A plastic propeller screws by hand onto a motor's stud and comes off many times in its life. This part is the thread inside its hub.

Heights are from the motor's seat:

- Seat: flat, 9 mm across.
- Stud: M5 x 0.8, left-hand. It is threaded from 1.2 to 10.5 mm and relieved below that.
- Hub: polycarbonate, 12 mm across and 7.5 mm high, moulded round this part.
- A bought nylon locking pellet, 2 mm in diameter, must press on the stud's thread from the side. It holds 0.14 N m after five fittings; braking tries to undo the propeller with 0.021 N m.
- The motor drives with up to 0.027 N m, and the propeller lifts 2.8 N.
- The plastic must carry no clamping force.
- 4,000 a year.

A thread cut in polycarbonate would wear with every change, so the hub gets a metal one. 6061-T6 is light and quick to turn and tap.

The insert is a sleeve 6.5 mm long and 6.5 mm across. Its lower end is level with the hub's underside and sits on the motor's seat, so the clamping force stays in metal. It engages the stud over 6.5 - 1.2 = 5.3 mm, more than one diameter. Above it, 1 mm of hub remains.

The outside leaves a 0.75 mm wall round the thread and 2.75 mm of plastic round the insert. It is diamond-knurled, so that the plastic grips it against both turning and pull. A smooth sleeve would have nothing but the plastic's shrinkage to hold it, as the pellet fills its hole. The knurl has 22 grooves each way at 30° to the axis, a pitch of 0.8 mm square to the grooves. It is 0.2 mm deep and 6.5 mm over the crests, which leaves 0.55 mm of wall under the grooves. It runs from 0.4 to 2.8 mm up, so that the wall keeps its full thickness round the pellet. The drive force there is only 27/3.25 = 8 N. Screwing the propeller on and off through the pellet takes more, at least 140/3.25 = 43 N. The plastic in the grooves would have to shear over about 32 mm². That is 43/32 = 1.3 MPa, which is little for polycarbonate.

A 2 mm hole through one side, centred 4 mm up, takes the pellet. At that height the pellet always meets full thread, never the relief.

CAD program (build123d, mm):

```python
"""Hub insert CW. Diamond-knurled, and tapped M5 in the hand of its stud. It sits on the motor's seat, so that the plastic bears no clamping force."""

from build123d import *

M5 = (5, 0.8)
INSERT_D = 6.5
INSERT_L = 6.5
PELLET_D, PELLET_Z = 2, 4  # nylon lock in the insert's wall
KNURL_Z, KNURL_L, KNURL_DEPTH = 0.4, 2.4, 0.2  # ends below the pellet's hole
KNURL_TEETH, KNURL_TWIST = 22, 24.5  # grooves each way; their turn over the knurl's length, which lays them at 30 degrees to the axis
LOW = (Align.CENTER, Align.CENTER, Align.MIN)

with BuildPart() as sleeve:
    Cylinder(INSERT_D / 2, INSERT_L, align=LOW)
    Hole(M5[0] / 2)
    with Locations(Plane.YZ), Locations((0, PELLET_Z)):
        Cylinder(PELLET_D / 2, INSERT_D, align=LOW, mode=Mode.SUBTRACT)
    r = INSERT_D / 2
    with BuildSketch(mode=Mode.PRIVATE) as groove:
        Polygon((r - KNURL_DEPTH, 0), (r + KNURL_DEPTH, -2 * KNURL_DEPTH), (r + KNURL_DEPTH, 2 * KNURL_DEPTH), align=None)
    for hand, start in ((1, 0), (-1, 180 / KNURL_TEETH)):
        with Locations((0, 0, KNURL_Z)), PolarLocations(0, KNURL_TEETH, start):
            add(Solid.extrude_linear_with_rotation(groove.face(), (0, 0, 0), (0, 0, KNURL_L), hand * KNURL_TWIST), mode=Mode.SUBTRACT)

result = sleeve.part
```
